The steered drive of our pallet truck hangs from a 20 mm deck, and the deck needs a seat on each side of the chassis. Design that seat. Datum: x forward from the back of the body, y outward from the truck's middle, z up from the floor.

- The deck's underside is at z = 304 and its edge at y = 170. It has 13.5 holes for M12 at x = 235, 320 and 405, y = 157. The wheel pushes the deck up with about 7 kN, shared by both sides.
- Below you stands a 10 mm cheek, y = 140 to 150, whose top edge is cut to suit. Its post blocks everything behind x = 185, and it ends at x = 425.
- A lug 15 thick and about 55 long, centred at x = 215, y = 173, is welded under you. A link pushes it up with 9 kN.
- Steering pinions reach out to y = 126. The battery starts at y = 197.

We need 600 a year. Welding will twist the chassis a little.

The wheel lifts the deck off its seat, so the screws' threads carry the load, and the lug pushes up outside the cheek. Both ask for thick plate. I take 20 mm S355, laser-cut: an M12 screw gets about 17 mm of thread, and no nuts are needed where a spanner can't reach.

The lug's middle is 23 mm outside the cheek's face. 9,000 x 23 over a section 55 x 20 gives 56 MPa. At 10 mm it would be four times that.

The rail runs from x = 185 to 425 and from y = 134 to 170, which leaves a ledge on both sides of the cheek for weld. Only its first 70 mm widens to y = 190, to carry the lug with room for its weld. At the holes there is none: their edges come within 1 mm of the cheek's outer face, and the first one's within 2.5 mm of the lug. There the welds must stop 5 mm short of each hole on either side, or they run into the threads; the weld on the cheek's inner side runs through. The three holes are tapped through a jig after welding, so that they match the deck, and shims under the deck take up the twist.

The part in FreeCAD (millimetres):

```python
"""Deck rail. x and y are the brief's; z = 0 is the rail's underside, 284 above the floor."""

import FreeCAD as App
import Part
from FreeCAD import Vector

POST_FOOT = 185
CHEEK_TO = 425
DECK_HALF = 170
RAIL_T, RAIL_IN, RAIL_SCREWS = 20, 134, [(x, 157) for x in (235, 320, 405)]
LUG_PIN = (215, 255)
ARM_Y = 173


def span(x0, x1, y0, y1):
    return Part.makeBox(x1 - x0, y1 - y0, RAIL_T, Vector(x0, y0, 0))


def holes(d, points):
    return [Part.makeCylinder(d / 2, RAIL_T + 2, Vector(x, y, -1)) for x, y in points]


rail = span(POST_FOOT, CHEEK_TO, RAIL_IN, DECK_HALF)
rail = rail.fuse(span(POST_FOOT, LUG_PIN[0] + 40, RAIL_IN, ARM_Y + 17)).removeSplitter()
result = rail.cut(holes(12, RAIL_SCREWS))

Part.show(result)
```
